We need the lid over the nose of a toy camera drone, 100,000 a year. It closes over the camera's drive and holds the camera down in its bearings.

Datum: floor z 0, centre x 0, y toward the tail.
- Camera: turns on an axis along x at y -49.3, z 26, with 6 mm journals out to x -12.6 and 13.5, the latter on its tilt wheel. It needs a pocket 23 mm wide back to y -39.3, open ahead and above, and an air opening behind it up to z 35.1.
- Upper shell: meets you along a line through that axis, rising 5° rearward, and at a cross seam at y -13.6, z 41, leaning 6°. There the back is 41.3 mm high with a 52 mm crown radius; the flanks stand at x ±19.8 at z 19 and lean in 19°. Run flush. It has 1.26 mm holes at x ±13, y -54.6.
- Deck: 1.4 mm screws come up at x ±11, y -24.8, through tubes ending at z 29.5, with 3.2 mm recesses 0.4 deep.
- A 1.3 mm camera lead leaves through the right cheek.

Expect knocks and fingers.

The cover is the upper half of both camera bearings, so location matters more than strength. I mould it in ABS, tough enough for knocks at a 1.1 mm wall.

The seats are 6.2 mm across, 0.2 over the journals. Two 1.3 mm pegs enter the shell's 1.26 mm holes by 2.2 mm, a light press that ties the halves of the seats together just ahead of the axis. At the rear, two 3 mm bosses drop into the deck's recesses and take the screws from below, so none shows from above. A rib about 1 mm thick ties each boss to its flank.

The pocket leaves a cheek on each side, which would be a thick lump. I core both from below, down to about 1 mm of skin and pocket wall. The right hollow also gives the camera's lead its way back. Both rise to z 33, where they are still 0.9 mm wide. If they stopped at z 29.3, just over the seats, the cheeks would be about 3 mm thick from there up to z 34, nearly three times the wall, and would sink on the outside. The last millimetre below z 34 stays solid, the left cheek does over its seat, and both do at the pegs, so some sink remains there.

A 0.4 mm gap at the cross seam hides small differences between the two mouldings.

The model, in CadQuery:

```python
"""Nose cover."""

from math import radians, tan
import cadquery as cq

JOINT = 19  # height of the joint between lower frame and upper shell
WALL = 1.1
RING_WALL = 1.0
DRAFT = 0.6
NOSE, TAIL, FLANK_TOP = -59.7, 54, 43
FLANK = [(-53, 15.6, 15.6, 12.4), (-40, 16.1, 16.1, 12.3), (-27, 16.4, 17.4, 12.0), (-14, 16.5, 19.8, 11.5), (0, 16.5, 21, 10.3), (14, 16.3, 19.8, 8.8),
         (27, 16, 17.4, 7.6), (38, 15.7, 15.9, 6.4), (48, 15.3, 15.3, 4.9)]
NOSE_CORNER, TAIL_CORNER, NOSE_LEAN, TAIL_LEAN = 4.5, 4.5, 1.2, 3
BACK = [(-60.2, 29.5), (-58.2, 36.3), (-54, 40.2), (-47, 41.7), (-39, 42), (-27, 42), (-14, 41.3), (-2, 39.9), (12, 37.6), (25, 34.9), (42, 30.8), (50, 28.6), (55, 25.4)]
HEIGHT, CROWN_R, CREASE_R = 42, 52, 0.9
SEAM_Y, SEAM_Z, SEAM_LEAN, SEAM_GAP = -13.6, 41, 6, 0.4
COVER_SLOPE = 5  # the nose cover's lower edge runs through the tilt axis
POCKET_X, POCKET_Y = 11.5, -39.3
WINDOW_X, WINDOW_TOP = 11.2, 35.1
COVER_PEG = (13, -54.6)
PEG_D = 1.3
PEG_L = 2.2
PAD_FRONT, PAD_REAR, PAD_TOP, PAD_X, PAD_LEAN = -53, -26, 34, 16.1, 6
FAIRING, FAIRING_ANGLE = [(20.5, 16.2, -50.6, 6.4, 2.6), (23.5, 15.2, -49.6, 4.4, 2.4), (26, 14.3, -48.8, 2.9, 2), (28, 13.4, -48.2, 1, 0.8)], 122
CAMERA_Y = -49.3
CAMERA_Z = 26
TRUNNION_D = 6
TRUNNION_END = 12.6
WHEEL_END = 13.5
SEAT_PLAY = 0.2
VIDEO_Z = 29.5
PILOT = 1.1
BOSS_D = 3
COVER_SCREW = (11, -24.8)


def block(x0, x1, y0, y1, root, tip, draft=0.0, corner=0.0):
    """A rib or pad that narrows by its draft from the height root to the height tip."""
    outline = cq.Sketch().rect(abs(x1 - x0), abs(y1 - y0))
    if corner:
        outline = outline.vertices().fillet(corner).reset()
    plane = cq.Plane(((x0 + x1) / 2, (y0 + y1) / 2, root), (1, 0, 0), (0, 0, 1 if tip > root else -1))
    return cq.Workplane(plane).placeSketch(outline).extrude(abs(tip - root), taper=draft)


def post(place, d, root, tip, draft=DRAFT):
    """A round boss, d across at the tip."""
    high = abs(tip - root)
    way = cq.Vector(0, 0, 1 if tip > root else -1)
    return cq.Workplane(obj=cq.Solid.makeCone(d / 2 + high * tan(radians(draft)), d / 2, high, cq.Vector(*place, root), way))


def hole(place, d, mouth, floor):
    return cq.Workplane("XY", origin=(*place, mouth)).circle(d / 2).extrude(floor - mouth)


def waterline(half_widths, z, nose, tail, inset):
    """The fuselage's outline at one height."""
    side = cq.Edge.makeSpline([cq.Vector(w - 1.08 * inset, row[0], z) for w, row in zip(half_widths, FLANK)], parameters=[row[0] for row in FLANK])
    a, b = side.positionAt(0), side.positionAt(1)
    along_a, along_b = side.tangentAt(0), side.tangentAt(1)
    front, rear = cq.Vector(a.x - NOSE_CORNER + inset, nose + inset, z), cq.Vector(b.x - TAIL_CORNER + inset, tail - inset, z)
    p = a + along_a * ((front.y - a.y) / along_a.y)
    q = b + along_b * ((rear.y - b.y) / along_b.y)
    half = [
        cq.Edge.makeBezier([front, (front + p) * 0.5, (a + p) * 0.5, a]),
        side,
        cq.Edge.makeBezier([b, (b + q) * 0.5, (rear + q) * 0.5, rear]),
    ]
    across = lambda v: cq.Vector(-v.x, v.y, v.z)
    return cq.Wire.assembleEdges(
        [cq.Edge.makeLine(across(front), front), *half, cq.Edge.makeLine(rear, across(rear)), *(e.mirror("YZ") for e in half[::-1])]
    )


def fuselage(inset=0.0):
    """Leaning flanks under a back that is arched along and crowned across."""
    spine = cq.Edge.makeSpline([cq.Vector(0, y, z) for y, z in BACK])
    line = [spine.positionAt(k / 40) + spine.tangentAt(k / 40).cross(cq.Vector(1, 0, 0)) * inset for k in range(41)]
    crown = HEIGHT - CROWN_R
    back = (
        cq.Workplane("YZ")
        .spline([(p.y, p.z) for p in line])
        .lineTo(line[-1].y + 1, 10)
        .lineTo(line[0].y - 1, 10)
        .close()
        .revolve(100, (0, crown), (1, crown))
        .rotate((0, 0, crown), (0, 1, crown), -50)
    )
    flanks = cq.Solid.makeLoft(
        [
            waterline([r[2] for r in FLANK], JOINT, NOSE, TAIL, inset),
            waterline([r[3] for r in FLANK], FLANK_TOP, NOSE + NOSE_LEAN, TAIL - TAIL_LEAN, inset),
        ],
        True,
    )
    body = cq.Workplane(obj=flanks).intersect(back)
    return body if inset else body.faces(">Z").edges().fillet(CREASE_R)


def cheek_pad():
    """The raised facet on a cheek."""
    outlines = []
    for sunk in (0, 2):
        grow, high = 1.2 * sunk, PAD_TOP - JOINT
        points = [(PAD_FRONT - grow / 2, 1), (PAD_REAR + grow, 1), (PAD_REAR - 1 + grow, high + grow), (PAD_FRONT + 0.8 - grow / 2, high + grow)]
        outline = (
            cq.Sketch()
            .polygon([*points, points[0]])
            .vertices(">Y").vertices(">X").fillet(8 + grow)
            .reset()
            .vertices(">Y").vertices("<X").fillet(2 + grow / 2)
            .reset()
        )
        plane = cq.Plane((PAD_X - sunk, 0, JOINT), (0, 1, 0), (1, 0, tan(radians(PAD_LEAN))))
        outlines.append(outline.moved(plane.location))
    return cq.Workplane().placeSketch(*outlines).loft(ruled=True)


def ring_fairing():
    """The fairing at the root of the front ring."""
    sections = [cq.Workplane("XY", origin=(x, y, z)).ellipse(length, width, FAIRING_ANGLE).val() for z, x, y, length, width in FAIRING]
    return cq.Workplane(obj=cq.Solid.makeLoft(sections))


def pocket(tip=HEIGHT + 2):
    """The camera's pocket, which opens upward, away from the joint."""
    flare = abs(tip - JOINT) * tan(radians(DRAFT))
    return block(-POCKET_X - flare, POCKET_X + flare, NOSE - 10, POCKET_Y + flare, tip, JOINT, DRAFT, 0.8)


def window():
    """The opening behind the camera."""
    return (
        cq.Workplane("XZ", origin=(0, POCKET_Y + 3, 0))
        .polyline([(-WINDOW_X - 0.2, JOINT - 1), (WINDOW_X + 0.2, JOINT - 1), (WINDOW_X, WINDOW_TOP), (-WINDOW_X, WINDOW_TOP)])
        .close()
        .extrude(4)
        .edges("|Y and >Z")
        .fillet(1.2)
    )


def nose_zone(gap=0.0, reach=8):
    """The left half of all that lies ahead of the cross seam and above the nose cover's lower edge."""
    on_edge = lambda y: (y, CAMERA_Z + (y - CAMERA_Y) * tan(radians(COVER_SLOPE)))
    seam = lambda z: SEAM_Y - gap + (z - SEAM_Z) * tan(radians(SEAM_LEAN))
    return (
        cq.Workplane("YZ")
        .polyline([on_edge(NOSE - reach), on_edge(seam(on_edge(SEAM_Y)[1])), (seam(HEIGHT + reach), HEIGHT + reach), (NOSE - reach, HEIGHT + reach)])
        .close()
        .extrude(PAD_X + reach)
    )


def trunnion_seats():
    start, end = -TRUNNION_END - SEAT_PLAY, WHEEL_END + SEAT_PLAY
    return cq.Workplane("YZ", origin=(start, CAMERA_Y, CAMERA_Z)).circle((TRUNNION_D + SEAT_PLAY) / 2).extrude(end - start)


def cheek_hollows():
    """Core out the nose cover's cheeks from below. The camera's lead runs in the right one; the left one ends behind the wheel's seat."""
    fronts = {-1: PAD_FRONT + 1.4, 1: CAMERA_Y + TRUNNION_D / 2 + 1.2}
    foot = CAMERA_Z - 1
    outer = PAD_X - (foot - JOINT) * tan(radians(PAD_LEAN)) - RING_WALL
    under_pad = block(-outer, outer, NOSE, 0, foot, HEIGHT, PAD_LEAN)
    return [block(s * (POCKET_X + 1.05), s * PAD_X, y, POCKET_Y + 5, foot, PAD_TOP - RING_WALL, 1).intersect(under_pad) for s, y in fronts.items()]


x, y = COVER_SCREW
room = (
    fuselage(WALL)
    .cut(block(-20, 20, NOSE - 5, POCKET_Y + 1.25, HEIGHT + 1, JOINT - 1, DRAFT))
    .cut(post(COVER_SCREW, BOSS_D, HEIGHT + 1, VIDEO_Z - 0.4))
    .cut(block(x, 20, y - 0.6, y + 0.6, HEIGHT + 1, VIDEO_Z + 0.2, DRAFT))
)

# ties the two halves of the camera's seat together
peg = hole(COVER_PEG, PEG_D, CAMERA_Z, CAMERA_Z - PEG_L - 0.5).faces("<Z").edges().chamfer(0.3)

part = (
    fuselage()
    .union(cheek_pad())
    .union(ring_fairing())
    .cut(pocket())
    .intersect(nose_zone(SEAM_GAP))
    .cut(room)
    .cut(window())
    .cut(hole(COVER_SCREW, PILOT, VIDEO_Z - 1, VIDEO_Z + 6))
    .union(peg)
    .mirror("YZ", union=True)
    .cut(trunnion_seats())
)
for hollow in cheek_hollows():
    part = part.cut(hollow)

result = part
```
